- Upper shell of a walking toy's foot. A sole closes it from below.
- Datum: floor under the foot's middle; x across, y back, z up.
- Ankle pin, 3 mm, across at (y, z) (7, 19), resting on the sole. The leg rocks 7.5° each way on it.
- The leg's round ankle caps, 25 mm across, centred at (11, 19.8), start 14.9 mm to each side.
- The hollow shin's front edge sweeps about 21.5 mm from the pin. No wide gap should show there.
- A 3.2 mm bar comes down to a 3 mm cross pin at (−7, 16), 8.3 mm toward the robot's middle, and lies up to 11 mm behind it on the way.
- Roller axles, 2 mm, at y −27 and 25, z 5.5.
- Two thread-forming screws, 2.3 × 8 mm, come up through tubes on the sole at (x, y) (8.6, −16) and (−6.4, 15). The tubes seat this part's bosses at z 16.
- Half width at most 31 mm.
- Load: a 90 N pull on the foot.
- 200,000 a year, for left and right feet.

One shape for both feet halves the tooling, so everything that is needed on one side is repeated on the other: the bar's slots and the cradles for its pin.

It is a 1.6 mm ABS shell, drawn upward off its core. The sides are cut back to 14 mm at the bottom and, with their draft, 13.7 mm at the top, leaving 0.9 to 1.2 mm beside the leg. In front of the ankle stands a barrel of 20.6 mm radius about the pin. The shin slides over it with about 1 mm of gap at any angle.

The ankle pin lies in slots open at the bottom, since a closed hole would need a sliding core. Their round tops hold the foot on: 90 N on two walls of 1.6 by 3 mm is 9 MPa. Ribs with half-round notches close the axles' and cross pin's bearings from above.

Two bosses with 1.9 mm pilots, set diagonally, take the sole's screws. The seam sweeps up at the toe, and raised bands and a block on the instep make it look like a boot.

The part in build123d (millimetres):

```python
"""Foot upper."""

import math
from bisect import bisect
from functools import cache
from itertools import accumulate
from build123d import *

WALL = 1.6
DRAFT = 1.0
FINE_DRAFT = 0.8  # ribs, bosses and bores
SHELL_DRAFT = 1.5
SHUT_DRAFT = 4  # of a step on which the mould's halves shut
CORNER, ROOT = WALL / 2, WALL / 4  # inside radii: between walls, and at the root of a rib or boss
SECTION_PITCH = 2.5
PLAY = 0.1  # a side, in seats and plain bearings
FAR = 45  # a feature this long runs out through any wall
PILOT_D = 1.9
BOSS_D = 4.6
PILOT_DEPTH = 7.2
HIP_Y, HIP_Z, ANKLE_Z = 7, 99, 19
LINK_AHEAD, LINK_DROP = 14, 3  # the levelling link's pivots, from hip and ankle
HIP, ANKLE = (HIP_Y, HIP_Z), (HIP_Y, ANKLE_Z)
LINK_TOP, LINK_FOOT = ((y - LINK_AHEAD, z - LINK_DROP) for y, z in (HIP, ANKLE))
FOOT_X = 32
SHAFT_D = 3
PIVOT_D = SHAFT_D + 0.15  # close, because play here lets the body lean
LINK_X = 23.7
LINK_T = 3.2
FOOT_ROWS = [(-42.3, 2.5, 7.6, 11), (-40.8, 10, 3.4, 14.2), (-37, 16.8, 1.6, 17.5), (-33, 20.5, 1.2, 20), (-28, 22.8, 1.2, 23.2), (-22, 24, 1.2, 26.3), (-14, 24.2, 1.2, 28),
             (0, 23.5, 1.2, 28), (11, 22.7, 1.2, 27.5), (22, 21.5, 1.2, 24), (30, 18.5, 1.2, 18), (35, 12, 1.2, 11), (37.3, 2.5, 2.4, 5.2)]
SOLE_Z, TOE_RISE, TOE_FROM = 3.8, 6, -14
SCALLOP_X, SCALLOP_Z = 14.2, 5.9
INSTEP_R, INSTEP_TOP, BLOCK_Y = 20.6, 35.5, -16.6
FOOT_SCREWS, FOOT_MEET = [(8.6, -16), (-6.4, 15)], 16
AXLES_Y = (-27, 25)
AXLE_D = 2
ROLLER_D = 11
AXLE_Z = ROLLER_D / 2
CRADLE_X, CRADLE_T = 5.5, 1.4
OUTER_CRADLE_X = 2 * (FOOT_X - LINK_X) - CRADLE_X  # the link hangs midway between the two


def spot(axes, *values):
    return Vector(*(values[axes.index(name)] for name in "xyz"))


def slope(degrees):
    return math.tan(math.radians(degrees))


def arch(row, side, mid, lean, axes):
    """One half of a section, from the parting at mid over its crown and back, leaning in by the draft."""
    x, y0, y1, z0, z1, *fullness = row
    power, high, y, half = fullness[side > 0], (z1 if side > 0 else z0) - mid, (y0 + y1) / 2, (y1 - y0) / 2
    lean = min(lean * abs(high), 0.5 * half)
    turns = [math.pi * (1 - math.cos(k * math.pi / 60)) / 4 for k in range(61)]
    rise = [math.sin(t) ** (2 / power) for t in turns]
    fine = [((half - lean * r) * max(math.cos(t), 0) ** (2 / power), high * r) for t, r in zip(turns, rise)]
    bearings = [math.atan2(abs(b[1] - a[1]), a[0] - b[0]) for a, b in zip(fine, fine[1:])] + [0]
    run = [0, *accumulate(math.dist(fine[k], fine[k + 1]) + 0.2 * half * abs(bearings[k + 1] - bearings[k]) for k in range(60))]
    marks = [(bisect(run, s := run[-1] * k / 7) - 1, s) for k in range(1, 7)]
    quarter = [fine[0], *([u + (v - u) * (s - run[i]) / (run[i + 1] - run[i]) for u, v in zip(fine[i], fine[i + 1])] for i, s in marks)]
    points = [*quarter, (0, high), *((-u, v) for u, v in quarter[::-1])]
    ways = [spot(axes, 0, -lean, way * high).normalized() * (0.9 * math.dist(*quarter[:2])) for way in (1, -1)]
    return Edge.make_spline([spot(axes, x, y + u, mid + v) for u, v in points], ways, parameters=list(range(15)), scale=False)


def faired(rows, pitch):
    """Rows at even steps, on curves that pass through the given ones and never overshoot them."""
    steps = [math.hypot(b[0] - a[0], max(abs(v - u) for u, v in zip(a[1:5], b[1:5]))) for a, b in zip(rows, rows[1:])]
    rates = [[(v - u) / h for u, v in zip(a, b)] for a, b, h in zip(rows, rows[1:], steps)]
    slopes = [rates[0], *([2 * p * q / (p + q) if p * q > 0 else 0 for p, q in zip(a, b)] for a, b in zip(rates, rates[1:])), rates[-1]]
    marks, count, out = [0, *accumulate(steps)], max(round(sum(steps) / pitch), 4), []
    for i in range(count + 1):
        k = min(bisect(marks, s := i * marks[-1] / count) - 1, len(steps) - 1)
        t, h = (s - marks[k]) / steps[k], steps[k]
        out.append([(1 + 2 * t) * (1 - t) ** 2 * a + t * (1 - t) ** 2 * h * p + t * t * (3 - 2 * t) * b + t * t * (t - 1) * h * q for a, b, p, q in zip(rows[k], rows[k + 1], slopes[k], slopes[k + 1])])
    return out


def grown(runs, by):
    """The runs of the surface that lies so far outside (or, if negative, inside) the given one."""
    fine, way, reach = [row for run in runs for row in faired(run, 0.08)], math.copysign(1, by), abs(by)
    first, last, out = fine[0][0] - 0.98 * by, fine[-1][0] + 0.98 * by, []
    for i in range(161):
        x = first + (last - first) * (1 - math.cos(i * math.pi / 160)) / 2
        near = [(row, math.sqrt(reach**2 - (row[0] - x) ** 2)) for row in fine if abs(row[0] - x) < reach]
        sizes = [outward * way * max(outward * way * row[k] + rise for row, rise in near) for k, outward in zip(range(1, 5), (-1, 1, -1, 1))]
        if min(sizes[1] - sizes[0], sizes[3] - sizes[2]) > 2.5:
            out.append([x, *sizes, *min(near, key=lambda found: abs(found[0][0] - x))[0][5:]])
    if len(runs[0]) > 2:
        return [out]
    hub, rim = runs[0]  # a shallow face at the start stays one ruled face
    out = [row for row in out if row[0] > rim[0] - by + 0.1]
    return [[(hub[0] - by, hub[1] - min(by, 0), hub[2] + min(by, 0), *hub[3:]), out[0]], out]


def steepness(rows):
    """How much more a section must lean for the same draft, where the body tapers."""
    near = [(rows[max(k - 1, 0)], rows[min(k + 1, len(rows) - 1)]) for k in range(len(rows))]
    return [min(math.hypot(1, max(abs(b[1] - a[1]), abs(b[2] - a[2])) / (b[0] - a[0])), 4) for a, b in near]


def strokes(outline, grow=0.0):
    """An outline is a list of corners; a list between two corners holds the points of a curve. Gives each line or curve as its points, moved outward by grow."""
    points = [p for item in outline for p in (item if isinstance(item, list) else [item])]
    corners = [n for item, n in zip(outline, accumulate((len(i) if isinstance(i, list) else 1 for i in outline), initial=0)) if not isinstance(item, list)]
    turn = math.copysign(1, sum(a[0] * b[1] - a[1] * b[0] for a, b in zip(points, points[1:] + points[:1])))
    normals = [Vector(b[1] - a[1], a[0] - b[0]).normalized() * turn for a, b in zip(points, points[1:] + points[:1])]
    moved = [tuple(Vector(p) + (n + m) * (grow / (1 + n.dot(m))))[:2] for p, n, m in zip(points, normals[-1:] + normals, normals)]
    return [(moved + moved[:1])[a : b + 1] for a, b in zip(corners, corners[1:] + [len(points)])]


def edge_through(points):
    return Edge.make_line(*points) if len(points) == 2 else Edge.make_spline(points)


def both_sides(half):
    """The whole of a symmetric outline, from the half that starts and ends on the middle line."""
    flip = lambda item: [flip(p) for p in item[::-1]] if isinstance(item, list) else (-item[0], item[1])
    whole = [*half, *(flip(item) for item in half[-2:0:-1])]
    return [item for k, item in enumerate(whole) if not (k == len(half) - 1 and isinstance(half[-2], tuple) and half[-2][1] == item[1])]


def mirrored(outline):
    return [mirrored(item) if isinstance(item, list) else (-item[0], item[1]) for item in outline]


def rectangle(u0, u1, v0, v1):
    return [(u0, v0), (u1, v0), (u1, v1), (u0, v1)]


def prism(outline, start, end, axes, draft=DRAFT, grow=0.0):
    """An outline drawn from start to end; it narrows on the way by the draft, or widens if that is negative."""
    levels = [[[spot(axes, *p, level) for p in stroke] for stroke in strokes(outline, by)] for level, by in ((start, grow), (end, grow - abs(end - start) * slope(draft)))]
    edges = [[edge_through(stroke) for stroke in level] for level in levels]
    sides = [Face(Wire.make_polygon([*a, *b[::-1]])) if len(a) == 2 and abs((a[1] - a[0]).normalized().cross((b[1] - b[0]).normalized()).length) < 1e-9 else Face.make_surface_from_curves(e, f)
             for a, b, e, f in zip(*levels, *edges)]
    solid = Solid(Shell([*sides, *(Face(Wire(level)) for level in edges)]))
    return solid if solid.volume > 0 else Solid(solid.wrapped.Complemented())


def rib(outline, tip, way, axes):
    """A rib that stands on the wall which lies that way from its tip."""
    return prism(outline, tip, tip + way * FAR, axes, -FINE_DRAFT)


def spindle(profile, at, axes, half=0, grow=0.0):
    """A profile of (height, radius) revolved about the third axis; with half, only the part on that side along the second axis."""
    section = Face(Wire([edge_through([spot(axes, at[0] + (r if r > abs(grow) * 1.5 else 0), at[1], h) for h, r in stroke]) for stroke in strokes(profile, grow)]))
    hand = spot(axes, 1, 0, 0).cross(spot(axes, 0, 1, 0))
    return Solid.revolve(section, 180 if half else 360, Axis(spot(axes, *at, 0), hand * (half or 1)))


def pin(at, d, start, end, axes, draft=0.0, lead=0.0, half=0):
    """A round of diameter d at start that narrows toward end by the draft; lead chamfers its start (a boss), or flares it if negative (a hole)."""
    way, tip = math.copysign(1, end - start), d / 2 - abs(end - start) * slope(draft)
    mouth = [(start, d / 2 - lead), (start + way * abs(lead), d / 2)] if lead else [(start, d / 2)]
    return spindle([(start, 0), *mouth, (end, tip), (end, 0)], at, axes, half)


def screw_boss(at, meet, way, axes):
    """way points from where boss and tube meet toward the screw's head."""
    return pin(at, BOSS_D, meet, meet - way * FAR, axes, -FINE_DRAFT, 0.3)


def pilot(at, meet, way, axes, depth=PILOT_DEPTH):
    return pin(at, PILOT_D, meet, meet - way * depth, axes, FINE_DRAFT, -0.3)


def inside(fittings, hood):
    """Ribs and bosses, cut off where they enter the hood: all that lies outside the middle of the wall."""
    return [solid for fitting in fittings for solid in fitting.cut(hood).solids()]


def edges_at(body, *points):
    """The edge that passes nearest each point."""
    edges = body.edges()
    return [min(edges, key=lambda edge: edge.distance_to(point)) for point in points]


def relief(surface, *prisms):
    """Raised panels: what the prisms cut from a body that stands a little proud of the shell."""
    return [solid for shape in prisms for solid in (surface & shape).solids()]


def sole_seam(y):
    """The seam is level under the heel and sweeps up to the toe."""
    return SOLE_Z + TOE_RISE * (max(TOE_FROM - y, 0) / (TOE_FROM - FOOT_ROWS[0][0])) ** 2


def past_sole_seam(side, lift=0.0):
    """All that lies above (1) or below (-1) the seam."""
    toe = [(y, sole_seam(y) + lift) for y in range(-44, TOE_FROM + 1, 2)]
    return prism([(-70, toe[0][1]), toe[0], toe[1:-1], toe[-1], (70, SOLE_Z + lift), (70, side * 70), (-70, side * 70)], -60, 60, "yzx", 0)


def foot(side, grow=0.0, past=0.3):
    """The upper (1) or the sole (-1), run on past the seam."""
    run = [(y, -half, half, bottom, top, 4, 2.4) for y, half, bottom, top in FOOT_ROWS]
    rows = faired(grown([run], grow)[0] if grow else run, SECTION_PITCH)
    arches = [arch(row, side, sole_seam(row[0]) - side * past, slope(SHELL_DRAFT) * steep, "yxz") for row, steep in zip(rows, steepness(rows))]
    return Solid.make_loft([Wire([edge, Edge.make_line(edge @ 1, edge @ 0)]) for edge in arches])


def scallops(grow=0.0):
    """Room for the leg's ankle caps, its floor blended into its wall."""
    outline = [(SCALLOP_X, -3.5), (17, -7), (32, -11), (32, 42), (SCALLOP_X, 42)]
    rooms = [prism(shape, SCALLOP_Z - grow, 40, "xyz", -DRAFT, grow + 0.2) for shape in (outline, mirrored(outline))]
    return [room.fillet(CORNER + grow, room.edges().group_by(Axis.Z)[0]) for room in rooms]


def instep(grow=0.0):
    """A barrel about the ankle, over which the front of the shin slides."""
    crown = [(12.2, INSTEP_R - 5), (10, INSTEP_R - 2), (6, INSTEP_R - 0.4)]
    profile = [(13.9, 0), (13.2, 14), [*crown, (0, INSTEP_R), *mirrored(crown[::-1])], (-13.2, 14), (-13.9, 0)]
    sector = [(-20, 21 + 3 * grow), (-1.6, 21 + 3 * grow), (-2.4, INSTEP_TOP), (-20, INSTEP_TOP)]
    return spindle(profile, ANKLE, "yzx", grow=grow) & prism(sector, -20, 20, "yzx", 0, grow)


@cache
def foot_hood(side):
    room = foot(side, -WALL / 2, 0.5)
    return past_sole_seam(side).cut(room.cut(*scallops(WALL / 2))).cut(instep(-WALL / 2)) if side > 0 else past_sole_seam(side).cut(room)


def ankle_slots(grow=0.0):
    """Behind the leg's caps; they narrow upward both ways, as the blades that form them must."""
    r, flare = SHAFT_D / 2 + PLAY + grow, (ANKLE_Z - 2) * slope(SHUT_DRAFT)
    slot = [(HIP_Y - r - flare, 2), (HIP_Y + r + flare, 2), (HIP_Y + r, ANKLE_Z), [(HIP_Y + r * math.cos(k * math.pi / 6), ANKLE_Z + r * math.sin(k * math.pi / 6)) for k in range(1, 6)], (HIP_Y - r, ANKLE_Z)]
    left = prism(slot, SCALLOP_X - WALL - 0.6, SCALLOP_X + 2, "yzx", 0).split(Plane((SCALLOP_X + grow, HIP_Y, ANKLE_Z), z_dir=(1, 0, slope(SHUT_DRAFT))), Keep.BOTTOM)
    return [left, left.mirror(Plane.YZ)]


def cradle(x, at, bore, half, side, gap=PLAY / 2):
    """A rib that reaches so far along the foot on each side of its half-round notch."""
    y, z = at
    return rib(rectangle(x - CRADLE_T / 2, x + CRADLE_T / 2, y - half, y + half), z + side * gap, side, "xyz").cut(pin(at, bore, x - 3, x + 3, "yzx"))


def cradles(side):
    """In sole and upper together, the bearings of both axles and, on either side of the foot, of the link's pin."""
    axles = [cradle(way * CRADLE_X, (y, AXLE_Z), AXLE_D + 2 * PLAY, 2.8, side) for way in (1, -1) for y in AXLES_Y]
    return axles + [cradle(way * x, LINK_FOOT, PIVOT_D, 3.7 if side > 0 else 2.9, side) for way in (1, -1) for x in (CRADLE_X, OUTER_CRADLE_X)]


def block_core(grow=0.0):
    """The hollow under the block on the instep."""
    return prism(rectangle(-5.7, 5.7, BLOCK_Y - 1.2, BLOCK_Y + 1.2), 22, 29.3 + grow, "xyz", 3, grow)


band = [(0, -27.5), [(9, -26.8), (16, -24)], (20.5, -19.5), (22.3, -19), (27, -14), (27, -7), (19.5, -13), (15, -16), [(8, -19.4)], (0, -20.4)]
tab = [(-6.2, -33.5), (6.2, -33.5), (7.8, -26.5), (-7.8, -26.5)]
bumper = [(17.5, -31), (27, -36), (27, -17), (21, -22.5)]
with BuildPart() as upper:
    add(foot(1))
    add(relief(foot(1, 0.5, 0.45), prism(both_sides(band), 3.3, 35, "xyz"), *(prism(shape, 3.4, 35, "xyz", 2) for shape in (bumper, mirrored(bumper)))))
    add(relief(foot(1, 0.9), prism(tab, 12, 35, "xyz", 2)))
    with BuildSketch(Plane.XY.offset(25)):
        with Locations((0, BLOCK_Y)):
            RectangleRounded(15.4, 6.4, 2)
    extrude(amount=6, taper=8)
    add(instep())
    add(scallops(), mode=Mode.SUBTRACT)
    add(foot(1, -WALL, 1).cut(*scallops(WALL)), mode=Mode.SUBTRACT)
    add(instep(-WALL), mode=Mode.SUBTRACT)
    add(block_core(), mode=Mode.SUBTRACT)
    add(past_sole_seam(-1), mode=Mode.SUBTRACT)
    # Bearings, screw bosses and a window for the link on either side
    add(inside([*cradles(1), *(screw_boss(at, FOOT_MEET, -1, "xyz") for at in FOOT_SCREWS)], foot_hood(1)))
    add([*ankle_slots(), *(pilot(at, FOOT_MEET, -1, "xyz") for at in FOOT_SCREWS)], mode=Mode.SUBTRACT)
    add([prism(rectangle(way * (FOOT_X - LINK_X - LINK_T / 2 - 0.25), way * (FOOT_X - LINK_X + LINK_T / 2 + 0.25), LINK_FOOT[0], LINK_FOOT[0] + 11), 24, INSTEP_TOP + 1, "xyz", 0) for way in (1, -1)], mode=Mode.SUBTRACT)
    # Roots of the screw bosses and of the axles' cradles
    roots = [(x - math.copysign(BOSS_D / 2, x), y) for x, y in FOOT_SCREWS] + [(way * CRADLE_X + face * CRADLE_T * 0.7, y) for y in AXLES_Y for way in (1, -1) for face in (1, -1)]
    ceiling = foot(1, -WALL, 1)
    fillet(edges_at(upper, *(ceiling.find_intersection_points(Axis((x, y, FAR), (0, 0, -1)))[0][0] for x, y in roots)), ROOT)

result = upper.part
```
